Two upright channels form the outer mast of a stacker, and an inner mast rises between them. This part joins the channels near their tops.

From the mast's fork side (x) and its middle (y):
- The channels fill x = 0 to 100. Their flat backs are at y = ±280.
- Each carries a guide roller level with this part. At full lift it pushes with about 10 kN toward the forks, off the channel's own axis, so the channel wants to twist. The roller's hollow stub sits in a 25 mm hole right through the channel's back, at x = 42 and 3 mm below this part's top.
- The inner mast's rails pass at x up to 96, with y between 189 and 229. Its chains pass at x up to 124 and its cable pulley reaches y = 131.
- Two guide shoes sit on top, each on M6 screws at x = 112.5 and 131.5, y = ±208.6.
- A sensor housing is held against a vertical face at x = 175 by M8 screws at y = ±180. A scanner's support stands on the middle.

200 a year are needed.

The channels must keep their distance and must not twist under the rollers. I use one laser-cut plate of 25 mm S355. Its ends wrap round each channel's front flange and reach along its back to x = 38, with 0.25 mm of play for fitting. Welds on two sides of the channel resist the twist better than a bar across the front alone. On the back, the lower weld runs the full 62 mm; the upper one starts at x = 55, clear of the hole for the roller's stub.

The plate is 75 mm deep beside the channels. In the middle, over y = ±145, it is cut back to x = 130, which lets the chains pass with 6 mm to spare. That leaves 45 mm of depth there.

The 25 mm thickness gives the front edge room for M8 threads 16 mm deep, so the housing needs no bracket. The M6 threads for the shoes are 12 deep. All threads are cut in the welded mast, where the shoes' places can be trusted.

The model, in FreeCAD:

```python
"""Top yoke."""

import math

import FreeCAD as App
import Part
from FreeCAD import Vector

UP = Vector(0, 0, 1)
NOSE = Vector(1, 0, 0)
SIDES = (-1, 1)
PITCH = {3: 0.5, 4: 0.7, 5: 0.8, 6: 1, 8: 1.25, 10: 1.5, 12: 1.75, 16: 1.5}  # ISO 261 coarse threads, but a fine one for M16
FIT_UP = 0.25  # play of a notch round what is welded into it
EDGE_BREAK = 0.4  # on the cut edges of the large plates that a hand meets; small ones are tumbled


def level(spots, z):
    """Places of a pattern on a level face."""
    return [Vector(x, y, z) for x, y in spots]


MAST_BEARING_H = 36
THRUST_PLAY = 0.4
RAIL_D, RAIL_W, RAIL_T = 100, 40, 15
MAST_Y = 280
ROLLER_GAP = MAST_BEARING_H + THRUST_PLAY
INNER_X, INNER_Y = -4, MAST_Y - RAIL_T - ROLLER_GAP
SHOE_PLAY = 0.5
SHOE_SCREW_X = (16, 35)
SHOE_X, SHOE_Y = INNER_X + RAIL_D + SHOE_PLAY, INNER_Y - RAIL_W / 2
YOKE_Y = 318
TOP_YOKE_Z, TOP_YOKE_T, TOP_YOKE_X = 2063, 25, 175
TOP_YOKE_RELIEF = (130, 145)  # the pulleys pass here
ARM_SCREWS = [(s * 180, TOP_YOKE_Z + TOP_YOKE_T / 2) for s in SIDES]


def tapped(body, spots, way, d, depth):
    """Blind tapped holes: the core hole runs three pitches past the thread."""
    core, bottom = (d - PITCH[d]) / 2, depth + 3 * PITCH[d]
    tool = lathe((0, 0), (d / 2, 0), (d / 2, -depth), (core, -depth), (core, -bottom), (0, -bottom - 0.6 * core))
    turn = App.Rotation(Vector(0, 0, 1), way)
    for spot in spots:
        body = body.cut(tool.transformed(App.Placement(spot, turn).toMatrix()))
    return body


def outline(*corners):
    """A face through corners (u, v), or (u, v, radius) where it is rounded."""
    points = [Vector(corner[0], corner[1], 0) for corner in corners]
    bends = []
    for i, corner in enumerate(corners):
        at = points[i]
        if len(corner) == 2:
            bends.append((at, None, at))
            continue
        radius = corner[2]
        back = (points[i - 1] - at).normalize()
        ahead = (points[(i + 1) % len(points)] - at).normalize()
        half = back.getAngle(ahead) / 2
        run = radius / math.tan(half)
        middle = at + (back + ahead).normalize() * (radius / math.sin(half) - radius)
        bends.append((at + back * run, middle, at + ahead * run))

    edges = []
    for i, (start, middle, end) in enumerate(bends):
        edges.append(Part.LineSegment(bends[i - 1][2], start).toShape())
        if middle is not None:
            edges.append(Part.Arc(start, middle, end).toShape())
    return Part.Face(Part.Wire(edges))


def mirrored_v(*half):
    """Corners of an outline that is symmetric about v = 0."""
    return [*half, *[(c[0], -c[1], *c[2:]) for c in reversed(half)]]


def cut_edges(sheet, z):
    """The cut edges of the sheet's side at height z; round holes are left out."""
    return [e for e in sheet.Edges if len(e.Vertexes) == 2 and all(abs(v.Z - z) < 1e-4 for v in e.Vertexes)]


def break_edges(sheet, thickness, size):
    """Breaks the cut edges on both sides of a sheet."""
    return sheet.makeChamfer(size, cut_edges(sheet, 0) + cut_edges(sheet, thickness))


def lathe(*corners):
    """A body of revolution about z, through corners (radius, z)."""
    points = [Vector(r, 0, z) for r, z in corners]
    profile = Part.Face(Part.makePolygon(points + points[:1]))
    return profile.revolve(Vector(0, 0, 0), Vector(0, 0, 1), 360)


SHOE_SCREWS = [(SHOE_X + x, s * SHOE_Y) for s in SIDES for x in SHOE_SCREW_X]


def yoke_claw(start):
    """The end of a plate that grips an outer rail from the nose side."""
    y = MAST_Y + FIT_UP
    return [(RAIL_D, y), (start, y), (start, y + 14, 6)]


x, y = TOP_YOKE_RELIEF
yoke = outline(*mirrored_v((x, y, 15), (RAIL_D, y + 30, 15), *yoke_claw(38), (RAIL_D - 10, YOKE_Y, 60), (TOP_YOKE_X, YOKE_Y, 45))).extrude(UP * TOP_YOKE_T)
yoke = tapped(yoke, [Vector(TOP_YOKE_X, y, z - TOP_YOKE_Z) for y, z in ARM_SCREWS], NOSE, 8, 16)
yoke = tapped(yoke, level(SHOE_SCREWS, TOP_YOKE_T), UP, 6, 12)
yoke = break_edges(yoke, TOP_YOKE_T, EDGE_BREAK)

result = yoke
Part.show(result)
```
